- Drives one track of a small load carrier. A chain turns it, and it turns two wheels with a track sprocket between them.
- Places along it, from the carrier's centreline: pillow blocks with 25.4 mm bores at 70 and 243 mm; a chain sprocket with a 1 inch bore, whose hub is centred at 199 mm; three hubs with 25.4 mm bores, which fill 265 to 455 mm and meet at 323 and 397 mm.
- A cap with an M8 screw closes the outer end and keeps the hubs on.
- The other side's shaft needs the room beyond the centreline.
- Peak torque is 86 N m at 56 rpm, in both directions. The track pulls sideways with up to 1,560 N at 360 mm.
- Wet and muddy; two a year.

The pull acts 117 mm outside the outer bearing and bends the shaft with 182 N m. At 25.35 mm diameter that is 114 MPa, with 27 MPa of shear from the torque. C45 takes this, and has margin for the notches that keyseats make.

One diameter runs the whole 409.2 mm, so blocks, sprocket and hubs all slide on from the ends. It is 0.05 mm under the bores, for zinc. The bar is turned and ground.

Torque reverses, so every driven part gets a 1/4 inch key. The four keyseats are 6.35 mm wide and 3.55 deep: one 22 mm long for the chain sprocket, three 40 mm long for the hubs. They are in line, so they are milled in one setting.

The outer end stands at 455.4 mm, 0.4 past the last hub. The cap seats on the shaft and leaves the hubs that play. Its M8 thread is 16 mm deep in a 22 mm hole.

CAD program (FreeCAD, mm):

```python
"""Half shaft. z = 0 is its inner end, 46.2 mm from the carrier's centreline, and +z points outward, to the cap. It turns under the track's pull: 75 MPa at the inner hub's keyseat at rated torque, 160 with the notch."""

import FreeCAD as App
import Part
from FreeCAD import Vector

INNER_BAR_Y = 70
HUB_SHORT, HUB_LONG = 9, 49                        # from the middle of a wheel to the two ends of its hub
TRACK_Y = 360
LANE = 46
INNER_LANE, OUTER_LANE = TRACK_Y - LANE, TRACK_Y + LANE
SHAFT_BORE, SLIDE_FIT = 25.4, 0.05                 # the bearing's bore, 1 inch; the fit leaves room for zinc
SHAFT_D = SHAFT_BORE - SLIDE_FIT
END_PLAY = 0.4
AXLE_END = OUTER_LANE + HUB_LONG + END_PLAY        # the caps seat on the half-shafts' ends; the play is set before the pillow blocks are locked
CAP_THREAD, CAP_THREAD_DEPTH, CAP_DRILL_DEPTH = 8, 16, 22
CHAMFER = 0.8
HEAVY_LONG = 19.8
TOOTH_W = 4.2
CHAIN_Y = 208
SPROCKET_HUB = (57, 22.2)
SHAFT_START = INNER_BAR_Y - HEAVY_LONG - 4
SHAFT_L = AXLE_END - SHAFT_START
KEY = 6.35
KEY_DEPTH = 3.55
HUB_KEY_L = 40
SPROCKET_KEY_L = 22
SPROCKET_KEY_Y = CHAIN_Y + (TOOTH_W - SPROCKET_HUB[1]) / 2
HUB_KEY_YS = (INNER_LANE - (HUB_LONG - HUB_SHORT) / 2, TRACK_Y, OUTER_LANE + (HUB_LONG - HUB_SHORT) / 2)


def bright_bar(d, start, end, tapped_ends=()):
    """Bar along Z with chamfered ends; the cap's thread is in the ends named (-1, 1)."""
    bar = Part.makeCylinder(d / 2, end - start, Vector(0, 0, start))
    bar = bar.makeChamfer(CHAMFER, [e for e in bar.Edges if isinstance(e.Curve, Part.Circle)])
    for s in tapped_ends:
        base, inward = Vector(0, 0, end if s > 0 else start), Vector(0, 0, -s)
        bar = bar.cut(Part.makeCylinder(CAP_THREAD / 2, CAP_THREAD_DEPTH, base, inward))
        bar = bar.cut(Part.makeCylinder(6.8 / 2, CAP_DRILL_DEPTH, base, inward))
    return bar


def keyseat(z, length):
    """Round-ended cutter for a keyseat on the +x side, with its middle at z."""
    x, r = SHAFT_D / 2 - KEY_DEPTH, KEY / 2
    low, high = z - length / 2 + r, z + length / 2 - r
    a, b = Vector(x, r, low), Vector(x, r, high)
    c, d = Vector(x, -r, high), Vector(x, -r, low)
    outline = Part.Wire([
        Part.LineSegment(a, b).toShape(),
        Part.Arc(b, Vector(x, 0, high + r), c).toShape(),
        Part.LineSegment(c, d).toShape(),
        Part.Arc(d, Vector(x, 0, low - r), a).toShape(),
    ])
    return Part.Face(outline).extrude(Vector(KEY, 0, 0))


KEYSEATS = [(y - SHAFT_START, length) for y, length in ((SPROCKET_KEY_Y, SPROCKET_KEY_L), *((y, HUB_KEY_L) for y in HUB_KEY_YS))]

shaft = bright_bar(SHAFT_D, 0, SHAFT_L, (1,))
for z, length in KEYSEATS:
    shaft = shaft.cut(keyseat(z, length))

result = shaft
Part.show(result)
```
